This part joins a robot's forearm to its elbow reducer, which sits above it. Sixty a year.

Heights count down from the reducer's output face; angles from the forearm's direction. The output is 128 mm across, with a 50 mm pilot bore 6 mm deep and eight M12 threads on 100 mm, first at 22.5°. An O-ring 118 x 3 must seal the joint, as grease stands above it. The fixed housing, 205 mm across, ends 3 mm above the face.

The forearm is a 100 mm square tube, centred 68 mm down, welded on. Cables are drawn into it by hand from below, where a sheet cover takes six M5 screws on 193 mm.

A fixed tooth hangs 19 mm below the face at 87.5 mm radius, 13.5 mm wide radially and 20 mm long around the circle. It stands at 180° with the arm straight and must be able to travel 149.5° either way, to rubber pads up to 16 mm wide.

Loads: 3,600 N m tilt, 1,000 N m torque.

The top must be solid for the joint and the bottom open for hands and screws, so this is a turned cup of S235, 205 mm across like the housing and 130 mm high. That covers the tube, which ends 118 mm down.

The roof is 45 mm thick. Eight 13.5 mm holes pass through it, and a 49.96 mm pilot 4 mm high centres it. Tilt puts 4 x 3,600 / (8 x 0.1) = 18 kN on the most loaded M12 screw. The O-ring's groove is 2.3 mm deep and ends at 125 mm diameter, inside the output's edge. The screw holes lie within the ring, where grease could run down them, so each screw takes a bonded seal washer under its head.

The tooth runs in an arc slot 16 mm wide and 20 mm deep, 1 mm deeper than the tooth reaches. The slot's end centres lie at 10° and 350°, which leaves room for a pad at each end.

Below the roof a 181 mm bore leaves a 12 mm wall for the cover's threads. A 50 mm side hole leads into the tube. Face, pilot, groove and slot are cut after welding, so distortion doesn't reach them.

CAD program (CadQuery, mm):

```python
"""Forearm hub."""

import math
import cadquery as cq


def polar(radius, angle):
    return radius * math.cos(math.radians(angle)), radius * math.sin(math.radians(angle))


def bolt_circle(diameter, count, start=0.0):
    return [polar(diameter / 2, start + k * 360 / count) for k in range(count)]


PITCH = {4: 0.7, 5: 0.8, 6: 1.0, 8: 1.25, 10: 1.5, 12: 1.75, 16: 2.0}
TAP_DRILL = {4: 3.3, 5: 4.2, 6: 5.0, 8: 6.8, 10: 8.5, 12: 10.2, 16: 14.0}
CLEAR = {4: 4.5, 5: 5.5, 6: 6.6, 8: 9.0, 10: 11.0, 12: 13.5, 16: 18.0}
PLAY = 0.04
LEAD_IN = 0.5
PILOT_H = 4
THREAD_DEPTH = {5: 14, 6: 15, 8: 18}
UP = 1
CABLE_HOLE = 50
ELBOW_D = 205
RV_CIRCLE = 175
RV_OUTPUT_BORE = 50
RV_OUTPUT_SCREWS = bolt_circle(100, 8, 22.5)
HUB_H = 130
HUB_BORE = 181
HUB_ROOF = 45
HUB_COVER_SCREWS = bolt_circle(193, 6, 30)
HUB_CABLE_Z = -80
# for an O-ring 118 x 3 under the reducer's output
HUB_GROOVE_CIRCLE = 121
HUB_GROOVE_WIDTH = 4
HUB_GROOVE_DEPTH = 2.3
TRACK_W = 16
TRACK_DEPTH = 20
TRACK_FROM = 10
EDGE_R = 4  # of the upper outer edge


def spigot(bore, root, tip):
    """From the root of a pilot to its chamfered end, with play in the bore."""
    r = (bore - PLAY) / 2
    return [(r, root), (r, tip - math.copysign(LEAD_IN, tip - root)), (r - LEAD_IN, tip)]


def barrel(d, z0, z1, edge=LEAD_IN):
    """A round length with both edges broken; a negative edge opens a bore's mouths."""
    return [(d / 2 - edge, z0), (d / 2, z0 + abs(edge)), (d / 2, z1 - abs(edge)), (d / 2 - edge, z1)]


HUB_OUTSIDE = [*barrel(ELBOW_D, -HUB_H, 0, 1)[:2], (ELBOW_D / 2, 0), *spigot(RV_OUTPUT_BORE, 0, PILOT_H)]
HUB_INSIDE = [(HUB_BORE / 2, -HUB_H), (HUB_BORE / 2, -HUB_ROOF), (0, -HUB_ROOF), (0, PILOT_H)]


def tapped(size, mouth, way, at):
    """Blind threads, drilled three pitches deeper."""
    depth = THREAD_DEPTH[size]
    thread = cq.Workplane("XY", origin=(0, 0, mouth)).pushPoints(at).circle(size / 2).extrude(way * depth)
    drill = (
        cq.Workplane("XY", origin=(0, 0, mouth))
        .pushPoints(at)
        .circle(TAP_DRILL[size] / 2)
        .extrude(way * (depth + 3 * PITCH[size]))
    )
    return thread.union(drill)


hub = (
    cq.Workplane("XZ")
    .polyline([*HUB_OUTSIDE, *HUB_INSIDE[::-1]])
    .close()
    .revolve(360, (0, 0, 0), (0, 1, 0))
    .edges(cq.selectors.RadiusNthSelector(-1))
    .edges(">Z")
    .fillet(EDGE_R)
)

groove = (
    cq.Workplane("XY")
    .circle((HUB_GROOVE_CIRCLE + HUB_GROOVE_WIDTH) / 2)
    .circle((HUB_GROOVE_CIRCLE - HUB_GROOVE_WIDTH) / 2)
    .extrude(-HUB_GROOVE_DEPTH)
)

track_outer = (RV_CIRCLE + TRACK_W) / 2
track_inner = (RV_CIRCLE - TRACK_W) / 2
track = (
    cq.Workplane("XY")
    .moveTo(*polar(track_outer, TRACK_FROM))
    .threePointArc((-track_outer, 0), polar(track_outer, -TRACK_FROM))
    .tangentArcPoint(polar(track_inner, -TRACK_FROM), relative=False)
    .threePointArc((-track_inner, 0), polar(track_inner, TRACK_FROM))
    .tangentArcPoint(polar(track_outer, TRACK_FROM), relative=False)
    .close()
    .extrude(-TRACK_DEPTH)
)

output_screws = cq.Workplane("XY").pushPoints(RV_OUTPUT_SCREWS).circle(CLEAR[12] / 2).extrude(-HUB_ROOF)
cable_hole = cq.Workplane("YZ").center(0, HUB_CABLE_Z).circle(CABLE_HOLE / 2).extrude(ELBOW_D)

result = (
    hub.cut(groove)
    .cut(track)
    .cut(output_screws)
    .cut(cable_hole)
    .cut(tapped(5, -HUB_H, UP, HUB_COVER_SCREWS))
)
```
